Where two links of a robot arm meet, a narrow gap turns at up to 120°/s. Something must close it, run dry and spare the paint.

Take the first link's end face as z = 0: a ring face, 151 mm outside, 142 mm inside. The second link's face lies opposite at z = -1.2, and its 136 mm spigot passes through the middle. Around the second link sits a rubber ring, 146.4 to 151 mm in diameter. Its edge stands at z = -0.6 when free and can press lightly on whatever lies in the gap.

The part is trapped once the links are joined. It sees dust and splashes but no load from the arm. We need 2,000 a year.

At 120°/s the rim slides at only 0.16 m/s and under light pressure, so PTFE runs dry here and is soft enough not to scratch the paint.

The ring is 0.86 mm thick. With its face on the first link it overlaps the rubber's free edge by about 0.3 mm. The rubber therefore presses it against the turning face and closes the gap, while more than 0.3 mm stays free toward the second link's face, so the links never clamp it.

The bore is 136.2 mm and centres loosely on the spigot. The outside is 150.4 mm, 0.3 mm inside the barrel, so no edge shows or catches. It needs no fixing, as the two links trap it.

It is turned from tube and parted off, one ring after another.

The model, in FreeCAD:

```python
"""Shoulder wear ring."""

import FreeCAD as App
import Part
from FreeCAD import Vector

PLAY = 0.04
WEAR_RING = 0.9  # the PTFE ring between barrel's end and the next port's face

# Shoulder seam
SEAM_D = 151
SPIGOT = 136


def ring(bore, d, z0, z1):
    outside = Part.makeCylinder(d / 2, z1 - z0, Vector(0, 0, z0))
    inside = Part.makeCylinder(bore / 2, z1 - z0 + 2, Vector(0, 0, z0 - 1))
    return outside.cut(inside)


result = ring(SPIGOT + 0.2, SEAM_D - 0.6, -WEAR_RING, -PLAY)
Part.show(result)
```
